Please design the service door in the back of the robot's skirt. It closes flush, has to look like one piece with the skirt, which is PA6 painted gold, and lets out the air of a 60 mm fan centred behind it at 646 mm. We need 50 a year.

Heights are from the floor, y is backwards from the robot's axis. The opening runs from 298 to 726 mm, 238 mm wide at the bottom and 164 mm at the top, with 7 mm corners. The skin's level sections are half ellipses. Height, half width, rearmost y, y of the widest line:
- 209: 244, 237, -7
- 311: 223, 212, -11
- 413: 199, 185, -14
- 515: 176, 158, -17
- 607: 156, 138, -18
- 679: 144, 126, -18
- 750: 138, 122, -15

M3 threads wait behind it at 309 mm, x = ±62.8, and 715 mm, x = ±39.8, square to the skin and 3.2 mm under its surface. Screw heads must lie flush. It carries only its own weight.

The skin curves sideways and also changes its slope on the way up, so a flat sheet bent one way would stand off at the edges. At about 430 mm long the panel is a large, dear print, and an injection mould is out of proportion for 50 a year. I thermoform it from ABS over one simple tool of the skirt's inner shape, then trim it on a router.

The wall is 3 mm, which fills the 3.2 mm over the threads and leaves a little for paint. The edge follows the opening with a 1 mm gap all round, so paint and a slightly shrunken skirt don't jam it; a swollen skirt only widens the gap. The lower two holes are 3.4 mm, countersunk to 6.9 mm, so the M3 heads lie flush.

The upper two holes are upright slots of 3.4 x 5.4 mm, with countersinks of 6.9 x 8.9 mm, because the skirt swells. From dry to room-damp, PA6 grows by some 0.5%, which carries the upper threads about 2 mm further from the lower ones, 415 mm away; round holes would give 0.4 mm at most. The slots give 1 mm either way, if the upper screws are drawn only lightly, so that they can slide. I therefore ask the skirt's designer to let the skirt take up room moisture before its opening is cut and its threads are set, the upper ones in the middle of their slots. Then only the seasons' 0.2% or so, 0.8 mm either way, is left to the slots and the gap. Cut dry, the opening would grow about 2 mm taller, and a gap of up to 3 mm would spoil the look of one piece.

For the fan I drill 61 holes of 5 mm in rings, 8.5 mm apart, centred at 646 mm. They make a round grille 73 mm across with about 1,200 mm² of open area, and keep fingers off the blades.

The model, in FreeCAD:

```python
"""Skirt hatch.

The origin lies on the skin's middle line, 512 mm above the floor and 159 mm behind the robot's axis.
x points to the robot's right, y up the hatch, and z outward, 12 degrees above level.
"""

import math
import FreeCAD as App
import Part
from FreeCAD import Vector

WALL = 3.0
CLEAR = {3: 3.4, 4: 4.5, 5: 5.5}  # clearance holes, ISO 273 medium
SKIRT_ROWS = [
    (35, 269, -270, 268, -1, 0, 0), (76, 270, -273, 268, -2, 0, 0), (137, 260, -265, 256, -4, 0, 0),
    (209, 244, -251, 237, -7, 0, 0), (311, 223, -234, 212, -11, 0, 0), (413, 199, -214, 185, -14, 0, 0),
    (515, 176, -193, 158, -17, 0, 0), (607, 156, -175, 138, -18, 0, 0), (679, 144, -163, 126, -18, 0, 0),
    (750, 138, -156, 122, -15, 0, 0), (827, 136, -156, 123, -12, 0, 0)]
SKIRT_HATCH = (298, 726, 119, 82, 7)
HATCH_GAP = 1.0
HATCH_SINK = 6.9
HATCH_SLIDE = 2.0  # the upper screws' way up and down, as the skirt swells and shrinks
SKIRT_HATCH_LEAN = 12.0
LEDGE_SHARE = 0.62
HATCH_SCREW_IN = 11.0
VENT_Z, VENT_D, VENT_PITCH, VENT_RINGS = 646.0, 5.0, 8.5, 4


def faired(rows, spans):
    """A cubic spline through each column of the rows, which lie spans apart; it is run through from 0 to 1."""
    knots = [sum(spans[:k]) for k in range(len(spans) + 1)]
    rates = [[(v - u) / h for u, v in zip(a, b)] for a, b, h in zip(rows, rows[1:], spans)]
    slopes = [*rates, rates[-1]]
    for _ in range(30):
        for k in range(1, len(spans)):
            g, h = spans[k - 1], spans[k]
            slopes[k] = [(3 * (p * h + q * g) - h * a - g * b) / (2 * (g + h)) for p, q, a, b in zip(rates[k - 1], rates[k], slopes[k - 1], slopes[k + 1])]

    def row(s):
        k = min(max(sum(knot <= s * knots[-1] for knot in knots) - 1, 0), len(spans) - 1)
        h = spans[k]
        t = (s * knots[-1] - knots[k]) / h
        return [(1 - t) ** 2 * ((1 + 2 * t) * a + t * h * p) + t * t * ((3 - 2 * t) * b + (t - 1) * h * q)
                for a, b, p, q in zip(rows[k], rows[k + 1], slopes[k], slopes[k + 1])]
    return row


def upright_skin(rows):
    """The surface through level rows: s runs up it, turn runs round it from the front."""
    row = faired(rows, [math.dist(a[:4], b[:4]) for a, b in zip(rows, rows[1:])])

    def point(s, turn):
        z, half, front, back, widest, full_front, full_back = row(s)
        ahead, across = math.cos(turn), math.sin(turn)
        share = 0.5 + ahead * (3 - ahead ** 2) / 4
        depth = share * (widest - front) * (1 + full_front * across ** 2) + (1 - share) * (back - widest) * (1 + full_back * across ** 2)
        return Vector(half * across, widest - ahead * depth, z)
    return point


SKIRT_SKIN = upright_skin(SKIRT_ROWS)


def outward(skin, s, turn, step=1e-4):
    return (skin(s, turn + step) - skin(s, turn - step)).cross(skin(s + step, turn) - skin(s - step, turn)).normalize()


def closed_spline(points, way):
    """The cubic spline through the points and back to the first, with the slope way at both ends."""
    points = [*points, points[0]]
    last = len(points) - 1
    slopes = [way] * (last + 1)
    for _ in range(30):
        for k in range(1, last):
            slopes[k] = ((points[k + 1] - points[k - 1]) * 3 - slopes[k - 1] - slopes[k + 1]) * 0.25
    poles = [points[0], points[0] + way * (1 / 3)]
    for k in range(1, last):
        poles.append(points[k] * 2 - points[k + 1] + (slopes[k] * 2 + slopes[k + 1]) * (1 / 3))
    poles += [points[last] - way * (1 / 3), points[last]]
    curve = Part.BSplineCurve()
    curve.buildFromPolesMultsKnots(poles, [4] + [1] * (last - 1) + [4], [float(k) for k in range(last + 1)], False, 3)
    return curve.toShape()


def lofted(skin, inset, rings, around, seam=180):
    """The solid that lies inset within a skin."""
    sections = []
    for k in range(rings + 1):
        s = k / rings
        turns = [math.radians(seam + 360 * (j + 0.5) / around) for j in range(around)]
        points = [skin(s, turn) - outward(skin, s, turn) * inset for turn in turns]
        if k in (0, rings):
            axis = (skin(s, 0) - skin(s, math.pi)).cross(skin(s, math.pi / 2) - skin(s, -math.pi / 2)).normalize()
            level = sum(p.dot(axis) for p in points) / around
            points = [p + axis * (level - p.dot(axis)) for p in points]
        way = ((points[1] - points[-1]) * 8 - points[2] + points[-2]) * (1 / 12)
        sections.append(Part.Wire([closed_spline(points, way)]))
    return Part.makeLoft(sections, True, False, False, 8)


def spot(skin, z, x=0.0):
    """The placement that touches the back of an upright skin at height z and at x."""
    low, high = 0.0, 1.0
    for _ in range(30):
        s = (low + high) / 2
        low, high = (s, high) if skin(s, 0).z < z else (low, s)
    turn = math.pi - math.asin(x / skin(s, math.pi / 2).x)
    normal = outward(skin, s, turn)
    x_dir = Vector(0, 0, 1).cross(normal).normalize()
    return App.Placement(skin(s, turn), App.Rotation(x_dir, normal.cross(x_dir), normal, "ZXY"))


def facing_back(y, z, lean=0.0):
    x_dir = Vector(-1, 0, 0)
    normal = Vector(0, math.cos(math.radians(lean)), math.sin(math.radians(lean)))
    return App.Placement(Vector(0, y, z), App.Rotation(x_dir, normal.cross(x_dir), normal, "ZXY"))


def rose(pitch, rings):
    """A centre and rings of six, twelve, eighteen ... places."""
    return [(0, 0), *((k * pitch * math.cos(math.tau * j / (6 * k)), k * pitch * math.sin(math.tau * j / (6 * k))) for k in range(1, rings + 1) for j in range(6 * k))]


def hatch_screws(skin, hatch):
    """The placements of a hatch's screws: the lower pair, then the upper."""
    bottom, top, wide_bottom, wide_top, _ = hatch
    return [spot(skin, z, side * (wide * LEDGE_SHARE - HATCH_SCREW_IN))
            for z, wide in ((bottom + HATCH_SCREW_IN, wide_bottom), (top - HATCH_SCREW_IN, wide_top)) for side in (-1, 1)]


middle = spot(SKIRT_SKIN, sum(SKIRT_HATCH[:2]) / 2).Base
SKIRT_HATCH_PLANE = facing_back(middle.y, middle.z, SKIRT_HATCH_LEAN)
VENT_PLANE = facing_back(spot(SKIRT_SKIN, VENT_Z).Base.y, VENT_Z, SKIRT_HATCH_LEAN)
HATCH_SCREWS = hatch_screws(SKIRT_SKIN, SKIRT_HATCH)


def skirt_loft(inset=0.0):
    return lofted(SKIRT_SKIN, inset, 24, 32)


def hatch_block(skin, hatch, plane, gap=0.0):
    """A block with a hatch's edge as seen square to a plane: level top and bottom, slanted sides, round corners."""
    bottom, top, wide_bottom, wide_top, corner = hatch
    rows = []
    for z, wide in ((bottom + gap, wide_bottom - gap), (top - gap, wide_top - gap)):
        places = [plane.inverse().multVec(spot(skin, z, x).multVec(Vector(0, 0, -WALL / 2))) for x in (wide, 0, -wide)]
        rows.append([Vector(p.x, p.y, -60) for p in places])
    lower, upper = rows
    outline = Part.Wire([
        Part.Arc(lower[0], lower[1], lower[2]).toShape(),
        Part.LineSegment(lower[2], upper[2]).toShape(),
        Part.Arc(upper[2], upper[1], upper[0]).toShape(),
        Part.LineSegment(upper[0], lower[0]).toShape()])
    block = Part.Face(outline).extrude(Vector(0, 0, 160))
    corners = [e for e in block.Edges if abs(e.Vertexes[0].Z - e.Vertexes[-1].Z) > 1]
    return block.makeFillet(corner - gap, corners).transformed(plane.toMatrix())


def screw_hole():
    """The room of a countersunk screw. The skin is at z = 0."""
    bore, sink = CLEAR[3] / 2, HATCH_SINK / 2
    profile = Part.makePolygon([
        Vector(0, 0, -2 * WALL), Vector(bore, 0, -2 * WALL), Vector(bore, 0, bore - sink), Vector(sink, 0, 0),
        Vector(sink, 0, 2 * WALL), Vector(0, 0, 2 * WALL), Vector(0, 0, -2 * WALL)])
    return Part.Face(profile).revolve(Vector(0, 0, 0), Vector(0, 0, 1), 360)


def screw_slot():
    """The room of a countersunk screw that slides up and down. The skin is at z = 0."""
    bore = CLEAR[3]
    h = HATCH_SLIDE / 2
    sections = []
    for z, width in ((-2 * WALL, bore), ((bore - HATCH_SINK) / 2, bore), (1, HATCH_SINK + 2)):
        r = width / 2
        sections.append(Part.Wire([
            Part.Arc(Vector(r, h, z), Vector(0, h + r, z), Vector(-r, h, z)).toShape(),
            Part.LineSegment(Vector(-r, h, z), Vector(-r, -h, z)).toShape(),
            Part.Arc(Vector(-r, -h, z), Vector(0, -h - r, z), Vector(r, -h, z)).toShape(),
            Part.LineSegment(Vector(r, -h, z), Vector(r, h, z)).toShape()]))
    return Part.makeLoft(sections, True, True)


def hatch_cover(loft, block, screws, vents=(), sliding=()):
    """A panel of the skin with countersunk holes, and slots for the screws that slide."""
    cover = block.common(loft()).cut(loft(WALL))
    holes = [screw_hole().transformed(screw.toMatrix()) for screw in screws]
    holes += [screw_slot().transformed(screw.toMatrix()) for screw in sliding]
    holes += [Part.makeCylinder(VENT_D / 2, 8 * WALL, Vector(x, y, -4 * WALL)).transformed(VENT_PLANE.toMatrix()) for x, y in vents]
    return cover.cut(holes)


block = hatch_block(SKIRT_SKIN, SKIRT_HATCH, SKIRT_HATCH_PLANE, HATCH_GAP)
hatch = hatch_cover(skirt_loft, block, HATCH_SCREWS[:2], rose(VENT_PITCH, VENT_RINGS), HATCH_SCREWS[2:4])

result = hatch.transformed(SKIRT_HATCH_PLANE.inverse().toMatrix())
Part.show(result)
```
